- One of four legs of a 56 kg drone. It leans 20 degrees outward and stands on a skid.
- Datum: the leg's top end, measured down its axis.
- Top: stops in a blind socket with a 19.15 mm bore, which grips the first 34 mm. An M4 bolt crosses fore and aft at 20.
- A clamped crossbar is centred at 134, where a 3.2 mm rivet enters from fore or aft. Another is clamped at 432 without a rivet. Both have 19.05 mm bores.
- Foot: a fitting with a 19.05 mm bore has its stop at 564. An M4 bolt crosses it sideways at 548.5. The skid's axis is at 575.5.
- Load at the skid in a drifting landing: 178 N sideways, square to the leg, and 138 N upward.
- Wet grass, grit and knocks. 240 a year.

The landing load sets the material. At the socket's mouth, 541 mm up the leg from the skid, 178 N gives 96 N m, and 138 N on the leaning leg can add 26. A 19.05 × 1.6 mm tube has a section modulus of 354 mm³, so the stress is about 345 MPa. That is beyond the yield of 6061-T6, about 276 MPa. 7075-T6 yields near 500 MPa, so the same light tube keeps a reserve.

The leg is stock tube sawn to 564 mm and drilled in a jig; no other machining is needed.

The 4.2 mm bolt hole at the top and the 3.3 mm rivet hole run fore and aft. Sideways bending leaves that line almost unstressed, so they cost little strength where the moment is high. The lower bolt hole has to run sideways, through the stressed faces, but it is only 27 mm from the skid's axis, where the moment is small. Anodising protects the tube from wet ground.

CAD program (CadQuery, mm):

```python
"""Leg."""

import math
import cadquery as cq

ARM_Z = 600
PLATE_T = 3.04
SPACER_POST_L, WASHER_T = 48, 0.5
ROOT_H = (SPACER_POST_L + WASHER_T) / 2
PLATE_TOP = ROOT_H + PLATE_T
RIVET_HOLE = 3.3
LEG_D = 19.05
LEG_WALL = 1.6
LEG_LEAN = 20
SKID_Z = 15
LEG_RUN = (ARM_Z - PLATE_TOP - SKID_Z) / math.cos(math.radians(LEG_LEAN))
LEG_SEAT = 18
LEG_BOLT_AT = 38
RUNG_AT = (152, 450)
TEE_SEAT = 11.5
TEE_BOLT_Z = 27
LEG_L = LEG_RUN - LEG_SEAT - TEE_SEAT


def gear_tube(length):
    return (
        cq.Workplane("XY")
        .circle(LEG_D / 2)
        .circle(LEG_D / 2 - LEG_WALL)
        .extrude(-length)
    )


leg = gear_tube(LEG_L)
for at, d in ((LEG_BOLT_AT, 4.2), (RUNG_AT[0], RIVET_HOLE)):
    leg = leg.cut(
        cq.Workplane("XZ", origin=(0, 0, LEG_SEAT - at))
        .circle(d / 2)
        .extrude(LEG_D, both=True)
    )
leg = leg.cut(
    cq.Workplane("YZ", origin=(0, 0, LEG_SEAT - LEG_RUN + TEE_BOLT_Z))
    .circle(2.1)
    .extrude(LEG_D, both=True)
)

result = leg
```
